A stainless shaft, 11.99 across, slides 125 mm up and down through a sleeve and has to turn with it. We need the key between them. The shaft has a keyway 4.03 wide, its floor 3.5 from the axis. The sleeve is bronze, bore 12.03, outside 19.98, and its wall will be opened to suit the key, 3.98 wide. A pulley with a 20 mm bore covers the sleeve for 21 mm. At the top of the stroke the shaft's lower end comes up to 17.5 below the pulley's top. The motor gives 0.9 N m at most; a shove on the arm gives 12.4 N m. There is only a trace of grease. 200 a year.

Stainless sliding on stainless galls, so the key is phosphor bronze, milled and tumbled.

It is 4 mm wide: pressed 0.02 into the sleeve, and with 0.03 of play in the keyway. The inner face stands 3.8 from the axis, 0.3 off the keyway's floor, so only the flanks touch.

The foot is 13.9 long, which keeps all of it on the shaft at the top of the stroke. Its straight flank bears on about 9.9 × 1.55 = 15 mm². The motor's 0.9 N m makes 12 MPa there, and the shove 12.4/0.0049 = 2,500 N, or 165 MPa, which hard bronze stands.

A plain key could work inward until it rubbed the floor. So a head 17.9 long seats on a step in the sleeve, 8 from the axis. Its top ends at 9.6, and the pulley's bore keeps it from backing out. The running edges have a 0.3 chamfer.

CAD program (OpenSCAD, mm):

```openscad
/*
Sliding key. It is pressed into the sleeve until its head seats, is kept there by the pulley, and runs in the shaft's keyway.
Its inner face is on z = 0, 3.8 from the shaft's axis, and z points outward.
*/

$fn = 96;

SLIDE_KEY_L = 14;
SLIDE_KEY_W = 4;
SLIDE_KEY_H = 5.8;
SLIDE_KEY_R = 3.8;
KEY_HEAD_L = 18;
KEY_HEAD_R = 8;
KEY_LEAD_IN = 0.3;

KEY_HEAD_Z = KEY_HEAD_R - SLIDE_KEY_R;  // underside of the head

module slot(l, w) {
    hull()
        for (x = [-1, 1])
            translate([x * (l - w) / 2, 0])
                circle(d = w);
}

module key_body() {
    r = SLIDE_KEY_W / 2;
    hull()
        for (x = [-1, 1])
            translate([x * (SLIDE_KEY_L - 0.1 - SLIDE_KEY_W) / 2, 0, 0]) {
                cylinder(h = KEY_LEAD_IN, r1 = r - KEY_LEAD_IN, r2 = r);
                translate([0, 0, KEY_LEAD_IN])
                    cylinder(h = SLIDE_KEY_H - KEY_LEAD_IN, r = r);
            }
}

module key_head() {
    translate([0, 0, KEY_HEAD_Z])
        linear_extrude(SLIDE_KEY_H - KEY_HEAD_Z)
            slot(KEY_HEAD_L - 0.1, SLIDE_KEY_W);
}

union() {
    key_body();
    key_head();
}
```
